- End piece of a chain-like robotic arm: it carries the load and anchors the two racks that push the arm out.
- Datum: the upright pivot to the link behind, at mid-height; forward is away from that link.
- That link's tongue, with its bushing flanges, reaches from 6.3 mm below to 9.5 mm above the datum and ends in a 5 mm radius.
- Pivot hardware: shoulder screw 4 × 22 mm, head 7 × 2 mm, M3 lock nut.
- Racks: strips 8 × 1.5 mm, their middles 8.75 mm either side, teeth outward, 3.3 mm high in all. Each pushes or pulls with up to 43 N.
- A drive housing 33.4 mm wide runs up from behind and must stop here. Beside its tunnel mouth its end walls are 2 mm wide. Gears of 12 mm radius, 3 mm thick, turn 21.7 mm either side of the centre, 8 mm behind its face.
- Payload 2 N. Five a year.

Three things meet here: a pivot, two rack ends and a stop. A block 35 × 10 mm in plan and 30 mm high serves all three, and is just wider than the housing that has to stop on it.

The rack grooves end blind, 1.2 mm short of the front face, so a pushing rack bears on solid material. A pilot hole from each side takes a tapping screw through the rack, which holds it when it pulls.

Two pads, 1.2 mm thick, meet the housing's side walls. The gears stick out ahead of that face, so the block has a relief 2.5 mm deep on each side; without it the teeth would strike first.

The fork has a 3 mm upper cheek and a deep lower one with a nut pocket. For five pieces ABS is printed upright, then the fork is skimmed and reamed.

The part in build123d (millimetres):

```python
"""Tip link."""

from build123d import *

LINK_H = 30
LINK_W = 10
RIB_W = 26
LEAD_IN = 0.4
PIN_D = 4
PIN_GRIP = 0.02  # in a cheek
PIN_HEAD_H = 2
PIN_THREAD_L = 5
PIVOT_SHOULDER = 22
CHEEK_T = 3  # along the shoulder
M3_FLATS = 5.5
NUT_PLAY = 0.3
NUT_RELIEF = 0.4  # the pocket goes so far past the shoulder's end
HEAD_Z = (PIVOT_SHOULDER + PIN_THREAD_L - PIN_HEAD_H) / 2
NUT_Z = HEAD_Z - PIVOT_SHOULDER
FORK_BOTTOM = NUT_Z + CHEEK_T
RACK_SPACING = 21  # between the pitch lines
RACK_W = 8
RACK_T = 1.5
RACK_PITCH_H = 2.5
RACK_MID = RACK_SPACING / 2 - RACK_PITCH_H + RACK_T / 2
GROOVE_PLAY = 0.4
GROOVE_BACK = 0.05  # the part of that play which lies behind the rack, so that the mesh stays shut
GROOVE_MOUTH = 4.4
TIP_W = 35
TIP_T = 10
TIP_BACK = 5.5
TIP_PAD = (1.2, 4, 8)  # the travelling unit's stops
TIP_RELIEF = 2.5  # clears that unit's idlers
ANCHOR_DEPTH = 8.8
ANCHOR_X = -11.3
ANCHOR_PILOT = 2.3
SIDES = (1, -1)  # right and left, looking toward the tip


def groove_sketch(grow=0):
    """The two T-grooves, across the link."""
    with BuildSketch(Plane.YZ) as grooves:
        with Locations((RACK_MID + GROOVE_PLAY / 2 - GROOVE_BACK, 0)):
            Rectangle(RACK_T + GROOVE_PLAY + 2 * grow, RACK_W + GROOVE_PLAY + 2 * grow)
            Rectangle(RIB_W / 2 - RACK_MID + 1, GROOVE_MOUTH + 2 * grow, align=(Align.MIN, Align.CENTER))
        mirror(about=Plane.YZ)
    return grooves.sketch


def groove_flares(x, inward):
    """Lead-ins of both grooves, in the face at x."""
    mouths = [Pos(x, 0, 0) * groove_sketch(LEAD_IN), Pos(x + inward * 2 * LEAD_IN, 0, 0) * groove_sketch()]
    return [Solid.make_loft([mouth.faces().sort_by(Axis.Y)[i].outer_wire() for mouth in mouths], ruled=True) for i in (0, -1)]


def lug_sketch(x, root, z):
    """A round end about the pivot at x, and its neck back to root."""
    with BuildSketch(Plane.XY.offset(z)) as lug:
        with Locations((x, 0)):
            Circle(LINK_W / 2)
        with Locations(((x + root) / 2, 0)):
            Rectangle(abs(x - root), LINK_W)
    return lug.sketch


def fork(x, root):
    """The screw's head stands on the upper cheek. The lower one holds the nut, and makes the chain's underside one unbroken skid."""
    upper, lower = lug_sketch(x, root, HEAD_Z), lug_sketch(x, root, -LINK_H / 2)
    with BuildPart() as cheeks:
        extrude(upper, amount=-CHEEK_T)
        extrude(lower, amount=FORK_BOTTOM + LINK_H / 2)
        with Locations((x, 0, HEAD_Z)):
            Hole((PIN_D - PIN_GRIP) / 2, LINK_H)
        chamfer([e for e in cheeks.edges().filter_by(GeomType.CIRCLE) if e.is_closed and round(e.arc_center.Z, 3) in (HEAD_Z, FORK_BOTTOM)], 0.3)
        with BuildSketch(Plane.XY.offset(NUT_Z + NUT_RELIEF)):
            with Locations((x, 0)):
                RegularPolygon((M3_FLATS + NUT_PLAY) / 2, 6, major_radius=False)
        extrude(amount=-LINK_H, mode=Mode.SUBTRACT)
    return cheeks.part


grooves, flares, cheeks = groove_sketch(), groove_flares(-TIP_BACK, -1), fork(0, -TIP_BACK)
with BuildPart() as tip:
    with Locations((-TIP_BACK - TIP_T / 2, 0, 0)):
        Box(TIP_T, TIP_W, LINK_H)
    extrude(grooves, amount=TIP_BACK + ANCHOR_DEPTH, dir=(-1, 0, 0), mode=Mode.SUBTRACT)
    add(flares, mode=Mode.SUBTRACT)
    add(cheeks)
    # The housing's face stops on two pads, and the idlers' teeth run in two reliefs
    with Locations(*[(-TIP_BACK, side * (TIP_W - TIP_PAD[1]) / 2, -LINK_H / 2) for side in SIDES]):
        Box(*TIP_PAD, align=(Align.MIN, Align.CENTER, Align.MIN))
    with Locations(*[(-TIP_BACK, side * TIP_W / 2, 0) for side in SIDES]):
        Box(2 * TIP_RELIEF, TIP_W - RACK_SPACING, GROOVE_MOUTH, mode=Mode.SUBTRACT)
    with Locations(*[Location((ANCHOR_X, side * TIP_W / 2, 0), (-side * 90, 0, 0)) for side in SIDES]):
        Hole(ANCHOR_PILOT / 2, TIP_W / 2)

result = tip.part
```
